900 a year, three to a gearbox: the gears that run between a central pinion and a fixed outer ring.

The pinion has 18 teeth and the ring 72, both module 0.8, 20 degrees, with this gear's axis 18 mm from theirs. Each mesh carries up to 417 N. The two push on opposite flanks, and the drive reverses. The gear turns at 1,600 rpm on an 8 mm pin, in grease at about 85 °C.

Between gear and pin goes a drawn-cup needle bearing, 8 x 12 x 10, which needs a tight seat to become round; its ring gauge is 11.98 mm. The carrier's window is 13.2 mm wide. A hardened washer, 14 mm across and 1.2 mm thick, must fit on each side, and gear and washers go into the window together from the side. Keep tooth play small: the gearbox may lose 10 arcmin.

As an idler this gear has its teeth bent both ways in every turn, and the pinion's mesh presses at about 950 MPa. So it is hobbed from 16MnCr5 and case-hardened. It has 2 × 18/0.8 - 18 = 27 teeth, 0.012 mm thin as hardened.

Two washers in a 13.2 mm window would leave a plain gear only 10.8 mm, less end play. A recess 0.7 mm deep in each end takes most of the washer, so the gear can be 12 mm wide: 12 + 2 × 0.5 leaves 0.2 mm of play. The recesses also carry the washers into the window with the gear, and at 14.2 mm they leave 2.7 mm of steel under the teeth.

The bore is ground after hardening to 11.98 mm, the bearing's gauge size, and 10.6 mm of it is left for the 10 mm cup. The wall from bore to tooth root is 3.8 mm.

The model, in FreeCAD:

```python
"""Planet gear."""

import math
import FreeCAD as App
import Part
from FreeCAD import Vector

LEAD_IN = 0.5  # chamfer on the ends of the teeth; the edges of bore and recesses get 0.2
NEEDLE_GRIP = 0.02
MODULE, PRESSURE_ANGLE = 0.8, 20
TOOTH_THINNING, QUENCH_GROWTH = 0.018, 0.00075  # sun and planets are hobbed this thin and grow by this share; they are drawn as hardened
PLANET_TEETH = 27
PLANET_W = 12
THRUST_D = 14
THRUST_SINK, THRUST_PLAY = 0.7, 0.2  # a recess in each end of a planet carries its washer into the carrier
NEEDLE_OD = 12


def steps(start, *lengths):
    """A stepped contour from z = start through (diameter, end) pairs, with a lead-in at both ends."""
    corners = []
    for d, end in lengths:
        corners += [(d, start), (d, end)]
        start = end
    return [(*corners[0], LEAD_IN), *corners[1:-1], (*corners[-1], LEAD_IN)]


def eased(contour, *corners, by=LEAD_IN):
    """The contour with a chamfer at the corners that have these numbers."""
    return [(*c[:2], by) if i in corners else c for i, c in enumerate(contour)]


def chamfered(corners):
    """Points in the XZ plane round a closed contour, with its chamfers drawn out."""
    ring, points = [Vector(c[0] / 2, 0, c[1]) for c in corners], []
    for i, corner in enumerate(corners):
        if len(corner) > 2 and corner[2]:
            points += [ring[i] + (ring[k % len(ring)] - ring[i]).normalize() * corner[2] for k in (i - 1, i + 1)]
        else:
            points.append(ring[i])
    return points


def half_section(outside, bore):
    """The face that is revolved about Z."""
    points = chamfered(outside + bore[::-1])
    return Part.Face(Part.makePolygon(points + points[:1]))


PLANET_OUTSIDE = steps(0, (MODULE * (PLANET_TEETH + 2), PLANET_W))
PLANET_INSIDE = steps(0, (THRUST_D + THRUST_PLAY, THRUST_SINK), (NEEDLE_OD - NEEDLE_GRIP, PLANET_W - THRUST_SINK), (THRUST_D + THRUST_PLAY, PLANET_W))
PLANET_INSIDE = eased(PLANET_INSIDE, 0, 2, 3, 5, by=0.2)


def polar(r, angle):
    return Vector(r * math.cos(math.radians(angle)), r * math.sin(math.radians(angle)), 0)


def flank(teeth, inner, outer, thinning):
    """(radius, angle from the tooth's middle) up an involute flank."""
    alpha, pitch_r = math.radians(PRESSURE_ANGLE), MODULE * teeth / 2
    base = pitch_r * math.cos(alpha)
    half = (math.pi * MODULE / 2 - thinning) / (2 * pitch_r) + math.tan(alpha) - alpha
    low, high = (math.sqrt(max((r / base) ** 2 - 1, 0)) for r in (inner, outer))
    rolls = [low + (high - low) * k / 4 for k in range(5)]
    return [(base * math.hypot(1, t), math.degrees(half - t + math.atan(t))) for t in rolls]


def spline(points):
    curve = Part.BSplineCurve()
    curve.interpolate(points)
    return curve.toShape()


def gear_face(teeth, inner, outer, thinning):
    """A toothed outline between two radii, with a tooth on +x."""
    rise, step = flank(teeth, inner, outer, thinning), 360 / teeth
    foot, tip = rise[0][1], rise[-1][1]
    right, left = ([polar(r, way * a) for r, a in rise] for way in (-1, 1))
    tooth = [
        Part.LineSegment(polar(inner, -foot), right[0]).toShape(),
        spline(right),
        Part.Arc(right[-1], polar(outer, 0), left[-1]).toShape(),
        spline(left[::-1]),
        Part.LineSegment(left[0], polar(inner, foot)).toShape(),
        Part.Arc(polar(inner, foot), polar(inner, step / 2), polar(inner, step - foot)).toShape(),
    ]
    edges = [edge.rotated(Vector(0, 0, 0), Vector(0, 0, 1), k * step) for k in range(teeth) for edge in tooth]
    return Part.Face(Part.Wire(edges))


def spur_face(teeth):
    swell = QUENCH_GROWTH * MODULE * teeth * math.tan(math.radians(PRESSURE_ANGLE))
    return gear_face(teeth, MODULE * (teeth / 2 - 1.25), MODULE * (teeth / 2 + 1.1), TOOTH_THINNING - swell)


blank = half_section(PLANET_OUTSIDE, PLANET_INSIDE).revolve(Vector(0, 0, 0), Vector(0, 0, 1), 360)
blank = blank.rotated(Vector(0, 0, 0), Vector(0, 0, 1), 180 / PLANET_TEETH)  # the seam lies in a tooth gap
planet = blank.common(spur_face(PLANET_TEETH).extrude(Vector(0, 0, PLANET_W)))

result = planet
Part.show(result)
```
